This part closes the top and rear of a power supply's channel-shaped base, takes heat from its sinks and lets cooling air in at the rear. Datum: x right of centre, y back from the module's front, z up from the underside; mm.

- Base walls: inner faces x ±38.2, outer ±39, tops z 41, from y 33.2 to 211. Notches in both tops: y 111.8 to 131.2, 0.8 deep.
- M3 screws come through the walls at z 34.5. At y 41 left and 49 right they go on into bulkhead ears with outer faces at x ±37.1. At y 204 they must find a thread.
- Sink tops at z 38.7, M3 threads at (23.5, 157), (23.5, 178), (-23.5, 162); another at z 40.2, thread at (23.5, 125.5).
- Gap pad, 1 thick, on a sink top at z 37.9, x -33 to -24, y 50 to 100: press to 0.8.
- Card edge leaves at the rear, z 4 to 5.6.
- Air: 3 l/s; no 12 mm finger. A transformer at (-27.5, 124) needs air from above.
- Top flush at z 41; 20,000 a year.

One sheet of 0.8 mm galvanised steel does the closing, cooling and breathing. It is stamped in a progressive die, and the screw holes in its recesses are drilled afterwards.

Side flanges slip inside the walls with 0.1 mm play and fit the 1.1 mm gap before the bulkhead's ears. At the rear the flanges carry drawn, tapped collars, because nothing stands behind them. Two tongues lie in the wall notches and fix the cover lengthwise.

The sinks end at z 38.7, so three recesses 1.5 deep bring the sheet's underside down to them. Over the pad the same depth leaves 0.8 mm. The fourth screw's sink already reaches the flat sheet. Heads sit in 120° countersinks, flush with the surface around them.

The rear wall has 60 square holes of 4.8 mm at 6.1 pitch, about 1,370 mm² open, so 3 l/s enters at 2.2 m/s. It stops at z 6.5, above the card edge. Two slots, 20 x 3.2, open near the transformer.

CAD program (CadQuery, mm):

```python
"""Cover."""

import cadquery as cq

WIDTH, LENGTH, HEIGHT = 78, 211, 41
CASE_T = 0.8
BEND_R = 1
INSIDE = WIDTH / 2 - CASE_T  # inner face of a side wall
PLAY = 0.1  # between sheets that slide over each other
COVER_X = INSIDE - PLAY
CAP_DEPTH, SEAM = 33, 0.2
CASE_FRONT = CAP_DEPTH + SEAM
TONGUE_Y = (112, 131)
RELIEF, RELIEF_X = 2, 35.6
FLANGE_Z = 31  # lower edge of the cover's side flanges
CORNER_Y = 41  # the cover's flat front corner ends here
RECESS_L, RECESS_W, RECESS_R, RECESS_DEPTH = 57.5, 15.5, 3, 1.5  # walls at 45 degrees without blends
RECESSES = [(-25.3, 75.5), (-25.3, 166.7), (25.3, 166.7)]
VENT_L = 20
VENT_W = 3.2
VENT_X = -21.7
VENT_Y = (124, 130)
PEEP_AT, PEEP_D = (20, 117.5), 2.2
GRILLE_HOLE, GRILLE_PITCH, GRILLE_COUNT, GRILLE_Z, GRILLE_FOOT = 4.8, 6.1, (12, 5), 22.7, 6.5  # rear face
M3, CLEAR, HEAD_D, CONE, CSK_HOLE, COLLAR_H = 3, 3.4, 5.6, 120, 3.6, 1
SPINE_X = 23.5
RECESS_SCREWS = [(SPINE_X, 178), (SPINE_X, 157), (-SPINE_X, 162)]
SWITCH_SCREW = (SPINE_X, 125.5)
COVER_SCREWS = [(side, y, 34.5) for side, y in ((-1, 41), (-1, 204), (1, 49), (1, 204))]  # side, y, z
FRONT_SCREWS, REAR_SCREWS = COVER_SCREWS[::2], COVER_SCREWS[1::2]  # the front ones pass through the cover into the bulkhead
X, Y, Z = cq.Vector(1, 0, 0), cq.Vector(0, 1, 0), cq.Vector(0, 0, 1)


def rounded(width, height, r):
    """A sketch of a rectangle with round corners."""
    return cq.Sketch().rect(width, height).vertices().fillet(r).reset()


def span(work, u, v, t, r=0):
    """A rectangular sheet on a workplane, between two u and two v."""
    size = abs(u[1] - u[0]), abs(v[1] - v[0])
    middle = work.center(sum(u) / 2, sum(v) / 2)
    if r:
        return middle.placeSketch(rounded(*size, r)).extrude(t)
    return middle.rect(*size).extrude(t)


def fold(start, end, one, other, t):
    """A quarter bend about the line from start to end; its outside faces the two directions."""
    normal = one.cross(other)
    along = cq.Vector(*end) - cq.Vector(*start)
    outer, half = BEND_R + t, 0.5**0.5
    return (
        cq.Workplane(cq.Plane(origin=start, xDir=one, normal=normal))
        .moveTo(BEND_R, 0)
        .lineTo(outer, 0)
        .threePointArc((outer * half, outer * half), (0, outer))
        .lineTo(0, BEND_R)
        .threePointArc((BEND_R * half, BEND_R * half), (BEND_R, 0))
        .close()
        .extrude(along.dot(normal))
    )


def pins(screws, d, depth):
    """Cylinders that run inwards from the outside of the side flanges."""
    bars = cq.Workplane("XY")
    for side, y, z in screws:
        bars.add(cq.Workplane("YZ", origin=(side * COVER_X, y, z)).circle(d / 2).extrude(-side * depth))
    return bars


def recess():
    """The hollow of one of the cover's recesses, under z = 0."""
    floor = rounded(RECESS_W, RECESS_L, RECESS_R)
    mouth = rounded(RECESS_W + 2 * RECESS_DEPTH, RECESS_L + 2 * RECESS_DEPTH, RECESS_R + RECESS_DEPTH)
    return (
        cq.Workplane("XY")
        .placeSketch(floor.moved(cq.Location(cq.Vector(0, 0, -RECESS_DEPTH))), mouth)
        .loft()
    )


knee = BEND_R + CASE_T
flat, rear, z = COVER_X - knee, LENGTH - knee, HEIGHT - knee
before, behind = TONGUE_Y[0] - RELIEF, TONGUE_Y[1] + RELIEF
flanges = [(-1, CASE_FRONT, before), (1, CORNER_Y + RELIEF, before), (-1, behind, rear - 1), (1, behind, rear - 1)]
reliefs = [(side, y) for side in (-1, 1) for y in (before, TONGUE_Y[1])] + [(1, CORNER_Y)]

# top sheet
top = cq.Workplane("XY", origin=(0, 0, HEIGHT))
cover = (
    span(top, (-flat, flat), (CASE_FRONT, rear), -CASE_T)
    .union(span(top, (-WIDTH / 2, WIDTH / 2), TONGUE_Y, -CASE_T, 0.5))
    .union(span(top, (0, INSIDE - SEAM), (CASE_FRONT, CORNER_Y), -CASE_T, 1.5))
    .copyWorkplane(top)
    .pushPoints([(side * (RELIEF_X + 3), y + RELIEF / 2) for side, y in reliefs])
    .slot2D(6, RELIEF)
    .cutThruAll()
    .pushPoints([(VENT_X, y) for y in VENT_Y])
    .slot2D(VENT_L, VENT_W)
    .cutThruAll()
    .pushPoints([PEEP_AT])
    .circle(PEEP_D / 2)
    .cutThruAll()
)

# side flanges
for side, y0, y1 in flanges:
    wall = cq.Workplane("YZ", origin=(side * COVER_X, 0, 0))
    flange = span(wall, (y0, y1), (FLANGE_Z, z), -side * CASE_T).edges("|X and <Z").fillet(1)
    bend = fold((side * flat, y0, z), (side * flat, y1, z), X * side, Z, CASE_T)
    cover = cover.union(bend).union(flange)

# rear face
back = cq.Workplane("XZ", origin=(0, LENGTH, 0))
grille = (
    span(back, (-flat, flat), (z - 3, z), CASE_T)
    .union(span(back, (SEAM - INSIDE, INSIDE - SEAM), (GRILLE_FOOT, z - 0.5), CASE_T, 1))
    .copyWorkplane(back)
    .center(0, GRILLE_Z)
    .rarray(GRILLE_PITCH, GRILLE_PITCH, *GRILLE_COUNT)
    .placeSketch(rounded(GRILLE_HOLE, GRILLE_HOLE, 0.5))
    .cutThruAll()
)
cover = cover.union(fold((-flat, rear, z), (flat, rear, z), Y, Z, CASE_T)).union(grille)

# recesses
for x, y in RECESSES:
    cover = cover.union(recess().translate((x, y, HEIGHT - CASE_T)))
for x, y in RECESSES:
    cover = cover.cut(recess().translate((x, y, HEIGHT)))

# countersunk holes
cover = (
    cover.copyWorkplane(cq.Workplane("XY", origin=(0, 0, HEIGHT - RECESS_DEPTH)))
    .pushPoints(RECESS_SCREWS)
    .cskHole(CSK_HOLE, HEAD_D, CONE)
    .copyWorkplane(top)
    .pushPoints([SWITCH_SCREW])
    .cskHole(CSK_HOLE, HEAD_D, CONE)
)

# clearance holes in front, tapped collars at the rear
cover = (
    cover.cut(pins(FRONT_SCREWS, CLEAR, CASE_T))
    .union(pins(REAR_SCREWS, M3 + CASE_T, CASE_T + COLLAR_H))
    .cut(pins(REAR_SCREWS, M3, CASE_T + COLLAR_H))
)

result = cover
```
